- The fixed part of a small outrunner motor, holding its bearings and stator. Four per quadcopter, 4,000 a year.
- Datum: mounting face at z = 0, motor axis.
- Mounts on a 5 mm thick arm by four M3 × 8 screws from below, on a 16 mm circle.
- Two 684 bearings, 4 × 9 × 4 mm, occupy z 1.5 to 5.5 and z 10 to 14.
- Stator: bore 10.63 mm, seated at z = 6, 7 mm high. Its windings hang down to z = 4.3, and their leads must get out.
- The rotor turns outside the stator with 0.2 mm between them. Its rim, with the steel ring that backs the magnets, is 24.4 mm inside and starts at z = 5.5.
- Loads: 18 N of thrust upward on the lower bearing, 0.22 N m of torque, 30,000 rpm.
- Open to air and dust.

With only 0.2 mm between stator and rotor, the bearing seats and the stator's seat must share an axis closely. That calls for turning; the material is 7075-T6 bar. The feet and their threads are then milled from below.

The stator bore allows a 10.6 mm tube, which leaves a 0.8 mm wall around the bearings. Between them the bore steps in to 7.8 mm. Upward thrust drives the lower bearing against this step, so the press fit does not have to hold it. A 12 mm shoulder at z = 6 seats the stator. Its bond is lightly loaded: 0.22 N m at 5.3 mm radius is 42 N over about 230 mm².

The flange is 22 mm across and 3.5 mm thick. That takes the 3 mm of screw left after the arm, and stays 0.8 mm below the windings. Four scallops between the screws make passages for air and the leads.

CAD program (CadQuery, mm):

```python
"""Motor base."""

import cadquery as cq

MOTOR_PCD = 16
BASE_D, BASE_T, SCALLOP_R, SCALLOP_AT = 22, 3.5, 4.5, 11.5
SHOULDER_D, TUBE_D, TUBE_TOP, STEP_D = 12, 10.6, 14, 7.8
BEARING_D = 9
BEARING_W = 4
BEARING_SEAT = BEARING_D - 0.008  # M7
BEARINGS_Z = (1.5, TUBE_TOP - BEARING_W)
STATOR_Z = 6
LEAD_IN = 0.3

seat, low_step = BEARING_SEAT / 2, BEARINGS_Z[0] + BEARING_W
base = (
    cq.Workplane("XZ")
    .polyline([(seat + LEAD_IN, 0), (BASE_D / 2, 0), (BASE_D / 2, BASE_T), (SHOULDER_D / 2, BASE_T), (SHOULDER_D / 2, STATOR_Z), (TUBE_D / 2, STATOR_Z),
               (TUBE_D / 2, TUBE_TOP - LEAD_IN), (TUBE_D / 2 - LEAD_IN / 2, TUBE_TOP), (seat + LEAD_IN / 2, TUBE_TOP), (seat, TUBE_TOP - LEAD_IN), (seat, BEARINGS_Z[1]),
               (STEP_D / 2, BEARINGS_Z[1]), (STEP_D / 2, low_step), (seat, low_step), (seat, LEAD_IN)])
    .close()
    .revolve(360, (0, 0, 0), (0, 1, 0))
)
# air and the leads pass between the four feet
scallops = cq.Workplane("XY").polarArray(SCALLOP_AT, 0, 360, 4).circle(SCALLOP_R).extrude(BASE_T)
screws = cq.Workplane("XY").polarArray(MOTOR_PCD / 2, 45, 360, 4).circle(3 / 2).extrude(BASE_T)

result = base.cut(scallops).cut(screws)
```
